Standing foot of a welding robot, 400 a year. Datum: floor on the turning axis, z up, y rearward. The whole robot weighs about 170 kg, this foot included, and loads it with 1800 N m each of tilt and twist.

- Floor: four M16 on a 322 mm square; 12 mm pins at x 171, y ±100.
- Reducer: 176 mm h7 pilot, face at z 176, ten M12 from below on 142 mm.
- Guard tube: 60 mm, with a 68 × 4 mm collar under that face.
- Turning above: a 200 mm case from z 184; screw heads within 250 mm from z 186; a 363 mm skirt from z 206.
- Connector plate: 236 × 160 mm, sealing at y 226, centred at z 92; six M5 at x ±107 and 0, 71 mm above and below centre; 190 × 120 mm open behind.
- Stop: foot 104 × 20 mm at y 195, z 175; four M8 at x ±27, ±43.
- Inside: a 54 mm harness looped at 120 mm radius, tied under the deck. Its bracket has two M6, 14 mm apart across the radius, at 133 mm radius, 140° from x, on a face at z 151; an M6 earth screw sits at x 60, y 116 on the same level.
- Outside: a 4 mm mastering hole in the rim at -x, z 193, under its mate in the skirt; four M6 plugs at z 42, on the drum at ±x and -y and on the box's +x side at y 150.

Weight does no harm at floor level and the shape is a hollow drum with a box behind, so I sand cast it in iron, foot down, round one core. The core leaves through the open underside and the connector opening.

Over the diagonal the tilt loads one anchor with 1800 / 0.455 = 4.0 kN, which a 20 mm foot with spot-faced holes takes easily. The drum's wall is about 7.5 mm and leaves over 20 mm outside the harness loop. The deck is 10 mm, thickened to 25 mm under the reducer, where ten M12 heads sit in shallow counterbores. The pilot's seat is 6 mm deep.

The drum's rim ends at z 203, 3 mm under the turning skirt. The stop's foot sits in a milled recess 104.1 mm long, so the ends take a crash's side thrust and the four screws mainly hold it down.

The part in FreeCAD (millimetres):

```python
"""Base."""

import math
import FreeCAD as App
import Part
from FreeCAD import Vector

METRIC = {3: (0.5, 3.4, 5.5, 2.5), 4: (0.7, 4.5, 7, 3), 5: (0.8, 5.5, 8.5, 4), 6: (1, 6.6, 10, 5),
          8: (1.25, 9, 13, 6), 10: (1.5, 11, 16, 8), 12: (1.75, 13.5, 18, 10)}
LEAD = 0.8  # lead-in chamfer of a seat that is given no other
ZERO_PIN = 4  # diameter of the mastering hole, which stands under its mate in the skirt when the turning axis is at zero


def frame(origin, x_dir, z_dir):
    x, z = Vector(*x_dir), Vector(*z_dir)
    return App.Placement(Vector(*origin), App.Rotation(x, z.cross(x), z, "ZXY"))


def across(x, y=0, z=0, way=1):
    """A plane square to x; drawn on with (y, z) when it looks toward +x."""
    return frame((x, y, z), (0, 1, 0), (way, 0, 0))


def along(y, x=0, z=0, way=1):
    """A plane square to y; drawn on with (x, z) when it looks forward."""
    return frame((x, y, z), (1, 0, 0), (0, -way, 0))


def level(z, x=0, y=0, way=1):
    return frame((x, y, z), (1, 0, 0), (0, 0, way))


def shift(x=0, y=0, z=0):
    return App.Placement(Vector(x, y, z), App.Rotation())


def spin(angle):
    return App.Placement(Vector(0, 0, 0), App.Rotation(Vector(0, 0, 1), angle))


def polar(r, angle):
    return r * math.cos(math.radians(angle)), r * math.sin(math.radians(angle))


def ring(d, count, first=0):
    """Spots on a bolt circle, evenly spaced from the first angle."""
    return [polar(d / 2, first + 360 * k / count) for k in range(count)]


def corners(u, v):
    return [(u, v), (-u, v), (-u, -v), (u, -v)]


def contour(points):
    """A closed outline through (u, v), or (u, v, radius) where the corner is rounded."""
    spots, runs = [Vector(p[0], p[1], 0) for p in points], []
    for k, p in enumerate(points):
        here = spots[k]
        if len(p) == 2:
            runs.append([here])
            continue
        back = (spots[k - 1] - here).normalize()
        on = (spots[(k + 1) % len(spots)] - here).normalize()
        half = back.getAngle(on) / 2
        crown = here + (back + on).normalize() * (p[2] / math.sin(half) - p[2])
        runs.append([here + back * (p[2] / math.tan(half)), crown, here + on * (p[2] / math.tan(half))])
    return joined(runs)


def joined(runs):
    """A face bounded by corners and three-point arcs, with straight lines between them."""
    edges = []
    for run, following in zip(runs, runs[1:] + runs[:1]):
        if len(run) == 3:
            edges.append(Part.Arc(*run).toShape())
        if (following[0] - run[-1]).Length > 1e-6:
            edges.append(Part.LineSegment(run[-1], following[0]).toShape())
    return Part.Face(Part.Wire(edges))


def oblong(w, h, r, u=0, v=0):
    return contour([(u + a, v + b, r) for a, b in corners(w / 2, h / 2)])


def raised(face, plane, height):
    """Extrudes an outline from a plane; a negative height goes behind it."""
    return face.extrude(Vector(0, 0, height)).transformed(plane.toMatrix())


def drafted(w, h, r, v, height, taper):
    """An oblong block that stands on XY, with draft."""
    inset = height * math.tan(math.radians(taper))
    lower = oblong(w, h, r, v=v).OuterWire
    upper = oblong(w - 2 * inset, h - 2 * inset, r - inset, v=v).OuterWire
    return Part.makeLoft([lower, upper.translated(Vector(0, 0, height))], True, True)


def turned(points, plane=App.Placement()):
    """Revolves a profile of (radius, height) about the plane's normal."""
    face = contour(points)
    face.Placement = App.Placement(Vector(0, 0, 0), App.Rotation(Vector(1, 1, 1), 120))  # upright, in YZ
    solid = face.revolve(Vector(0, 0, 0), Vector(0, 0, 1), 360)
    if solid.Volume < 0:
        solid.reverse()
    return solid.transformed(plane.toMatrix())


def rim(part, z):
    """The edges that lie level at a height."""
    return [e for e in part.Edges if abs(e.CenterOfMass.z - z) < 1e-4]


def bolts(face, spots, way=1):
    """Places for screws at spots of a face; with way -1 their heads lie behind it."""
    flip = App.Rotation(Vector(1, 0, 0), 90 - 90 * way)
    return [face * App.Placement(Vector(u, v, 0), flip) for u, v in spots]


def radial(r, angle, z=0):
    """A plane that looks outward from a cylinder about z."""
    return spin(angle) * across(r, z=z)


def bore(mouth, d, depth, lead=LEAD):
    """A machined seat: its mouth, looking out of the metal; diameter, depth and lead-in."""
    top = [(d / 2 + lead, 0), (d / 2, -lead)] if lead else [(d / 2, 0)]
    return turned([(0, 0), *top, (d / 2, -depth), (0, -depth)], mouth)


def holes(points, places):
    return [turned(points, place) for place in places]


def tap(places, m, length, grip):
    """Blind tapped holes under a joint, with the drill's point."""
    pitch = METRIC[m][0]
    r, core = m / 2, (m - pitch) / 2
    tapped = math.ceil(length - grip + 2 * pitch)
    drilled = math.ceil(tapped + 2.5 * pitch)
    return holes([(0, 0), (r, 0), (r, -tapped), (core, -tapped), (core, -drilled),
                  (0, -drilled - core * math.tan(math.radians(20)))], places)


def tap_through(places, m, through):
    """Tapped holes through a wall."""
    return holes([(0, 0), (m / 2, 0), (m / 2, -through), (0, -through)], places)


def clear(places, m, grip, sink):
    """Clearance holes through the grip, with a counterbore of that depth above it."""
    r, head = METRIC[m][1] / 2, (METRIC[m][2] + 2) / 2
    return holes([(0, 0), (r, 0), (r, grip), (head, grip), (head, grip + sink), (0, grip + sink)], places)


FOOT, FOOT_T, FOOT_CORNER = 374, 20, 24
BASE_BREAK = 0.5  # chamfer on the base's cut edges
ANCHORS, ANCHOR_D, ANCHOR_SPOT, ANCHOR_SINK = corners(161, 161), 18, 30, 2
FOOT_DOWELS, FOOT_DOWEL_D = [(171, -100), (171, 100)], 12
DRUM_R, DRUM_H, DRUM_WALL = 180, 203, 7
BASE_DECK, BASE_BOSS, BASE_BOSS_Z, BASE_SEAT_Z = (158, 168), 196, (151, 182), 176
BOX_W, BOX_BACK, BOX_H = 250, 226, 178
WINDOW, WINDOW_Z = (190, 120), 92
CARRIER_1 = 176
TUBE_1 = (60, 54)
TUBE_1_COLLAR = (68, 4)
CARRIER_1_BOLTS = bolts(level(BASE_SEAT_Z), ring(142, 10, 18), -1)
HARNESS_R = 27
LOOP_R = 120
TIE_ANGLE = 140
TIE_T = 3
TIE_W = 30
TIE_FOOT = (13, -13)
TIE_PAD = spin(TIE_ANGLE) * frame((LOOP_R + HARNESS_R + TIE_T + TIE_FOOT[1], 0, BASE_BOSS_Z[0]), (-1, 0, 0), (0, 0, -1))
TIE_BOLTS = bolts(TIE_PAD, [(4, -7), (4, 7)])
DRUM_PLUG_Z, BOX_PLUG_X, BOX_PLUG_Y = 42, 123, 150
DRUM_BOLTS = [*(radial(DRUM_R + 0.9, a, DRUM_PLUG_Z) for a in (0, 180, 270)), across(BOX_PLUG_X, BOX_PLUG_Y, DRUM_PLUG_Z)]
PLUG_FLAT, PLUG_CUTTER = 12, 50  # the plug in the box seats on a milled flat, with the run-outs of a side cutter
PLUG_SEAT = level(DRUM_PLUG_Z - PLUG_FLAT / 2, BOX_PLUG_X, BOX_PLUG_Y)
ZERO_1_ANGLE = 180
EARTH_LUG_T, EARTH_BOSS = 1, 16
BASE_LUG = level(BASE_BOSS_Z[0], 60, 116, -1) * spin(70)  # earths the base, under its deck
STOP_1_FOOT = (104, 18)
STOP_1_PAD, STOP_1_RECESS = level(BOX_H - 3, 0, 195), (STOP_1_FOOT[0] + 0.1, 28, 4)
STOP_FOOT_BOLTS = bolts(STOP_1_PAD, [(x, 0) for x in (-43, -27, 27, 43)])
PLATE_SIZE, PLATE_T, GASKET_T = (236, 160), 4, 1
PLATE_PAD = along(BOX_BACK, z=WINDOW_Z)
PLATE_BOLTS = bolts(PLATE_PAD, [*corners(107, 71), (0, 71), (0, -71)], -1)


def base_room():
    """Open below, and behind for the connector plate."""
    inside = DRUM_R - DRUM_WALL
    room = turned([(0, -20), (inside + 1.6, -20), (inside - 2, BASE_DECK[0], 10), (BASE_BOSS / 2 - 6, BASE_DECK[0], 4),
                   (BASE_BOSS / 2 - 10, BASE_BOSS_Z[0]), (0, BASE_BOSS_Z[0])]) if False else turned(
        [(0, -20), (inside + 1.6, -20), (inside - 2, BASE_DECK[0], 10), (BASE_BOSS / 2 - 6, BASE_DECK[0], 4),
         (BASE_BOSS / 2 - 10, BASE_BOSS_Z[0], 4), (0, BASE_BOSS_Z[0])])
    room = room.fuse(raised(oblong(BOX_W - 22, BASE_DECK[0] - 12, 10, v=BASE_DECK[0] / 2 + 3), along(BOX_BACK - 16), 110))
    room = room.fuse(raised(oblong(*WINDOW, 12), PLATE_PAD * shift(z=-20), 40)).removeSplitter()
    room = room.cut(raised(oblong(30, TIE_W + 2, 6), TIE_PAD, -10))
    room = room.cut(Part.makeCylinder(EARTH_BOSS / 2, 10, BASE_LUG.Base))
    return room.removeSplitter()


def base_skin():
    foot = drafted(FOOT, FOOT, FOOT_CORNER, 0, FOOT_T, 2)
    foot = foot.makeFillet(1.5, rim(foot, FOOT_T))
    # drum, with the well in which reducer 1 turns
    drum = turned([(0, 2), (DRUM_R + 4.5, 2), (DRUM_R + 4.4, FOOT_T + 0.1), (DRUM_R + 1.3, FOOT_T + 0.2, 3), (DRUM_R - 2.2, DRUM_H, 2), (DRUM_R - 9.5, DRUM_H, 2),
                   (DRUM_R - 11, BASE_DECK[1], 5), (BASE_BOSS / 2 + 1, BASE_DECK[1], 4), (BASE_BOSS / 2, BASE_BOSS_Z[1]), (0, BASE_BOSS_Z[1])])
    box = drafted(BOX_W, BOX_BACK - 92, 14, BOX_BACK / 2 + 44, BOX_H, 1.1)
    box = box.makeFillet(6, rim(box, BOX_H))
    box = box.cut(Part.makeCylinder(DRUM_R - 6, BOX_H + 1 - BASE_DECK[0] - 4, Vector(0, 0, BASE_DECK[0] + 4)))
    pad = raised(oblong(PLATE_SIZE[0] - 6, PLATE_SIZE[1], 8), PLATE_PAD, 10)
    return foot.fuse(drum).fuse(box).fuse(pad).removeSplitter()


base = base_skin()
base = base.makeChamfer(BASE_BREAK, rim(base, 0))
base = base.cut(base_room())

# seats of the carrier and the tube, and the mastering hole, drilled from 2 mm outside the surface
tube_depth = TUBE_1_COLLAR[1] + 0.05
for seat in (bore(level(BASE_BOSS_Z[1]), CARRIER_1, BASE_BOSS_Z[1] - BASE_SEAT_Z),
             bore(level(BASE_SEAT_Z), TUBE_1_COLLAR[0] + 0.4, tube_depth, 0.5),
             bore(level(BASE_SEAT_Z - tube_depth), TUBE_1[0] + 0.4, 22, 0),
             bore(radial(DRUM_R, ZERO_1_ANGLE, DRUM_H - 10), ZERO_PIN, 12, 0)):
    base = base.cut(seat)

# anchor and dowel holes through the foot, broken at both ends
r, spot, sunk = ANCHOR_D / 2, ANCHOR_SPOT / 2, FOOT_T - ANCHOR_SINK
base = base.cut(holes([(0, 0), (r + BASE_BREAK, 0), (r, BASE_BREAK), (r, sunk - BASE_BREAK), (r + BASE_BREAK, sunk),
                       (spot, sunk), (spot, FOOT_T - BASE_BREAK), (spot + BASE_BREAK, FOOT_T), (0, FOOT_T)],
                      [shift(x, y) for x, y in ANCHORS]))
r = FOOT_DOWEL_D / 2
base = base.cut(holes([(0, 0), (r + BASE_BREAK, 0), (r, BASE_BREAK), (r, FOOT_T - BASE_BREAK), (r + BASE_BREAK, FOOT_T), (0, FOOT_T)],
                      [shift(x, y) for x, y in FOOT_DOWELS]))

base = base.cut(raised(oblong(*STOP_1_RECESS), STOP_1_PAD, 5))
base = base.cut(clear(CARRIER_1_BOLTS, 12, 22, sink=5))
base = base.cut(tap(PLATE_BOLTS, 5, 12, PLATE_T + GASKET_T))
base = base.cut(tap(TIE_BOLTS, 6, 10, TIE_T))
base = base.cut(tap([BASE_LUG], 6, 8, EARTH_LUG_T))
base = base.cut(tap_through(STOP_FOOT_BOLTS, 8, 22))
base = base.cut(tap_through([p * shift(z=1) for p in DRUM_BOLTS], 6, 12))
c, f = PLUG_CUTTER / 2, PLUG_FLAT / 2
slot = joined([[Vector(2 * c, f, 0), Vector(c, f + c, 0), Vector(0, f, 0)],
               [Vector(0, -f, 0), Vector(c, -f - c, 0), Vector(2 * c, -f, 0)]])
base = base.cut(raised(slot, PLUG_SEAT, PLUG_FLAT))

result = base.removeSplitter()
Part.show(result)
```
